Design the crank that swings two discs of a cycloidal reducer in opposite directions. Each unit has two; we need 600 a year.

Heights are from the outer face of the lower bearing.
- Ball bearings, 10 mm bore, 6 mm wide: at 0 and 27.6 mm.
- Thrust washers, 10.04 mm bore: 6 to 8.5 mm and 25.1 to 27.6 mm.
- Needle cages, 14 × 18 × 8, running directly on the crank: centred at 12.8 and 20.8 mm, thrown 0.8 mm to opposite sides. Their play is 0.003 mm.
- Gear, 8 mm bore, 7 mm wide: from 39.3 mm, pressed on, with a 2 × 2 × 6 key in line with the lower throw and a 6 mm E-clip above.
- Housing wall: at 50.3 mm.

At peak, take 800 N on each eccentric, both in the same direction. Speed is up to 1,200 rpm, in grease.

The needles roll on the crank itself, so the eccentrics must be hard and exact while the core stays tough. 16MnCr5, case-hardened 0.7 mm deep to 60 HRC and ground, gives both.

The eccentrics are 13.997 mm, which leaves the needles their 0.003 mm. Thrown 0.8 mm, they still stand 1.2 mm over the 10.01 mm journal on their low side, enough of a shoulder for the washers. Everything fits on from the two ends, so the crank is one piece.

Beside each eccentric a run-out 0.4 mm deep lets the wheel reach the shoulder. This is the most stressed section: 800 N × 5 mm / 77 mm³ = 52 MPa.

The gear's seat is 8.015 mm, a 0.015 mm press, and the keyway fixes its teeth to the throw. The E-clip's groove follows, and the end at 49.3 mm clears the wall by 1 mm.

CAD program (CadQuery, mm):

```python
"""Crank."""

import cadquery as cq

BEARING_FIT = 0.01
PLANET_FIT = 0.015
EDGE, RELIEF_DEPTH, RELIEF_W = 0.5, 0.4, 1  # lead-in and broken edge; run-out beside a ground shoulder
Z_COLLAR_TOP = 66
CASE_SHOWN = 35
REGISTER = 4
CASE_L = CASE_SHOWN + 2 * REGISTER
Z_CASE = Z_COLLAR_TOP - REGISTER
Z_MID = Z_CASE + CASE_L / 2
THROW = 0.8
DISC_PITCH = 8
CRANK_BEARING = (10, 22, 6)
CAGE_BORE = 14
THRUST_T = 2.5
ECCENTRIC_PROUD = 0.3  # holds the washers off the discs
NEEDLE_PLAY = 0.003
ECCENTRIC_D = CAGE_BORE - NEEDLE_PLAY
CRANK_JOURNAL_D = CRANK_BEARING[0] + BEARING_FIT
Z_DISCS, Z_HOLD = Z_MID - DISC_PITCH, Z_MID + DISC_PITCH
PLANET_W = 7
PLANET_BORE = 8
KEY_W = 2
KEY_L = 6
KEY_DEPTH = 1.2
CLIP_GROOVE_D = 6
CLIP_GROOVE_W = 0.75
STUB_D = 7.5
STUB_L = 3
HOLD_T = 13.5
CRANK_SEAT_DEPTH = ECCENTRIC_PROUD + THRUST_T + CRANK_BEARING[2]
Z_PLANET = Z_HOLD + HOLD_T + 1
Z_CRANK = Z_DISCS - CRANK_SEAT_DEPTH


def cylinder(d, length, x=0, z=0):
    return cq.Workplane("XY", origin=(x, 0, z)).circle(d / 2).extrude(length)


def relief(d, z, width=RELIEF_W):
    """A round-bottomed run-out for the grinding wheel in a journal of diameter d, with its middle at z."""
    return (
        cq.Workplane("XZ")
        .pushPoints([(d / 2 - RELIEF_DEPTH + width, z)])
        .slot2D(2 * width, width)
        .revolve(360, (0, 0, 0), (0, 1, 0))
    )


CRANK_SHOULDER_Z, PLANET_SEAT_D = Z_PLANET - Z_CRANK, PLANET_BORE + PLANET_FIT
CRANK_CLIP_Z = CRANK_SHOULDER_Z + PLANET_W
ECCENTRIC_L, CRANK_MID = DISC_PITCH + ECCENTRIC_PROUD, CRANK_SEAT_DEPTH + DISC_PITCH
ECCENTRIC_ENDS = (CRANK_MID - ECCENTRIC_L, CRANK_MID + ECCENTRIC_L)
ECCENTRICS = ((THROW, ECCENTRIC_ENDS[0], "<Z"), (-THROW, CRANK_MID, ">Z"))  # offset along X, lower face, outer end
CRANK_RELIEFS = (ECCENTRIC_ENDS[0] - RELIEF_W / 2, ECCENTRIC_ENDS[1] + RELIEF_W / 2)
KEY_FLOOR, KEY_Z = PLANET_BORE / 2 - KEY_DEPTH, CRANK_SHOULDER_Z + PLANET_W / 2

journal = (
    cylinder(CRANK_JOURNAL_D, CRANK_SHOULDER_Z)
    .faces("<Z").edges().chamfer(EDGE)
    .faces(">Z").edges().chamfer(0.3)
)
planet_seat = cylinder(PLANET_SEAT_D, PLANET_W, z=CRANK_SHOULDER_Z).faces(">Z").edges().chamfer(0.3)
clip_groove = cylinder(CLIP_GROOVE_D, CLIP_GROOVE_W, z=CRANK_CLIP_Z)
stub = (
    cylinder(STUB_D, STUB_L - CLIP_GROOVE_W, z=CRANK_CLIP_Z + CLIP_GROOVE_W)
    .faces(">Z").edges().chamfer(EDGE)
)
crank = journal.union(planet_seat).union(clip_groove).union(stub)

for z in CRANK_RELIEFS:
    crank = crank.cut(relief(CRANK_JOURNAL_D, z))

for x, z, outer_end in ECCENTRICS:
    crank = crank.union(cylinder(ECCENTRIC_D, ECCENTRIC_L, x, z).faces(outer_end).edges().chamfer(0.3))

keyway = (
    cq.Workplane("YZ", origin=(KEY_FLOOR, 0, KEY_Z))
    .slot2D(KEY_L, KEY_W, 90)
    .extrude(KEY_W)
)
result = crank.cut(keyway)
```
